- Holds the two flat bars of a robot leg's link at their distance, between its pivots.
- Bars: inner faces 14 mm apart.
- An M3 screw passes through one bar and this part, and is threaded into the other bar. It is tightened to about 1 kN.
- When the leg folds fully, the edge of the shank comes to 4.5 mm from the screw's axis.
- On half of them a cable tie, 2.5 mm wide, goes round the middle. It passes between the shank's two bars, which are 6 mm apart.
- Twelve a year; indoor use.

The screw already has its thread in the far bar, so this can be a plain sleeve: aluminium bar, drilled, turned and parted off at 14 mm. The length matters most, because the pivots between the bars have little end play.

The bore is 3.4 mm, free for an M3 screw. The outside must stay under 4.5 mm radius. At 6 mm diameter it leaves 1.5 mm to the folding shank, and the cable tie passes between the shank's bars. The ring section is π / 4 × (6² − 3.4²) = 19 mm², so 1 kN of screw tension presses it with 52 MPa, well within the alloy.

The outer edges have 0.2 mm chamfers so that no burr there holds the bars apart. The bore's edges are drawn sharp, and drilling and parting off leave a burr on them too, so both ends of the bore must be deburred before the part goes in.

The part in OpenSCAD (millimetres):

```openscad
// Link spacer.

$fn = 96;

clear_3 = 3.4;
link_gap = 14;
bar_spacer_d = 6;
chamfer = 0.2;
eps = 0.01;

module barrel_of(d, length, c) {
    rotate_extrude()
        polygon([
            [0, 0],
            [d / 2 - c, 0],
            [d / 2, c],
            [d / 2, length - c],
            [d / 2 - c, length],
            [0, length]
        ]);
}

module bore(d, z0, z1) {
    translate([0, 0, z0 - eps])
        cylinder(d = d, h = z1 - z0 + 2 * eps);
}

d = bar_spacer_d;
bore_d = clear_3;
length = link_gap;

difference() {
    barrel_of(d, length, chamfer);
    bore(bore_d, 0, length);
}
```
